A classroom robot looks ahead with three M18 barrel sensors. Each needs a holder on the robot's flat deck.

Requirements, measured from the deck's top face and the midpoint between the holder's two fixing screws:

- Fixing: two M3 pan-head screws from above, 17 mm apart, heads 5.6 mm in diameter and 2.4 mm high, through a 3.4 mm slot in the deck.
- Sensor: M18 thread, axis level and square to the line of the screws, clamped by its own two nuts, 24 mm across flats. The nuts must clear the screw heads.
- Load: a pupil's tug of 10 N on the sensor, along its axis, without lasting bend.
- Room: 34 mm above the deck for the holder itself, without its sensor.
- Spare M3 holes for other small sensors are welcome.
- Dry indoor use.
- 9,000 a year.

An L-shaped bracket with one bend does this. It is laser-cut from 1.5 mm 5052-H32 and powder-coated.

The ring has an 18.5 mm bore in a 24 mm wide upright, leaving 2.75 mm of metal around it. Its centre is 21 mm above the deck. The corners of a 24 mm nut reach 13.9 mm down from there, so they pass 3.2 mm over the screw heads. The top is at 33 mm.

A 10 N tug bends the foot of the upright with 10 x 21 = 210 N mm. At the foot's three holes, 13.8 mm of sheet takes that at 41 MPa, far below yield.

The foot is only 9.5 mm deep. The screw line lies 5.9 mm behind the front face, which leaves 0.1 mm between the heads and the start of the bend radius. The foot's holes are so close to the bend that I drill them after folding. A third foot hole sits between the two screws, and two more 3.4 mm holes under the ring take other sensors.

CAD program (OpenSCAD, mm):

```openscad
// Ring bracket.

$fn = 96;

eps = 0.01;

SIDES = [-1, 1];
SHEET = 1.5;
BEND_R = 1.5;
BEND_OUT = BEND_R + SHEET;
M3_CLEAR = 3.4;
BRACKET_W = 24;
BRACKET_RING_Z = 21;
BRACKET_BORE = 18.5;
BRACKET_HOLE_Z = 10;
BRACKET_HOLE_PITCH = 14.5;
BRACKET_FOOT = 9.5;
BRACKET_FOOT_R = 2;
BRACKET_SCREW_BACK = 5.9;
BRACKET_SCREW_PITCH = 17;

BRACKET_H = BRACKET_RING_Z + BRACKET_W / 2;

// The sheet's bent section, y to the right and z up; it runs on past both ends.
module bend_section() {
    translate([BEND_OUT - BRACKET_SCREW_BACK, BEND_OUT])
        difference() {
            offset(r = BEND_OUT) square([BRACKET_FOOT, BRACKET_H]);
            offset(r = BEND_R) square([BRACKET_FOOT, BRACKET_H]);
        }
}

// The bracket seen from the front, with the ring's bore and the upright's holes.
module ring_plan() {
    difference() {
        union() {
            translate([-BRACKET_W / 2, -eps])
                square([BRACKET_W, BRACKET_RING_Z + eps]);
            translate([0, BRACKET_RING_Z])
                circle(BRACKET_W / 2);
        }
        translate([0, BRACKET_RING_Z])
            circle(BRACKET_BORE / 2);
        for (side = SIDES)
            translate([side * BRACKET_HOLE_PITCH / 2, BRACKET_HOLE_Z])
                circle(M3_CLEAR / 2);
    }
}

// The bracket seen from above; the screws lie on y = 0.
module foot_plan() {
    difference() {
        hull() {
            translate([-BRACKET_W / 2, -BRACKET_SCREW_BACK - eps])
                square([BRACKET_W, BEND_OUT]);
            for (side = SIDES)
                translate([side * (BRACKET_W / 2 - BRACKET_FOOT_R),
                           BRACKET_FOOT - BRACKET_SCREW_BACK - BRACKET_FOOT_R])
                    circle(BRACKET_FOOT_R);
        }
        for (i = [-1:1])
            translate([i * BRACKET_SCREW_PITCH / 2, 0])
                circle(M3_CLEAR / 2);
    }
}

module bracket() {
    intersection() {
        rotate([90, 0, 90])
            linear_extrude(BRACKET_W + 2 * eps, center = true)
                bend_section();
        rotate([90, 0, 0])
            linear_extrude(2 * BRACKET_FOOT, center = true)
                ring_plan();
        translate([0, 0, -eps])
            linear_extrude(BRACKET_H + 2 * eps)
                foot_plan();
    }
}

bracket();
```
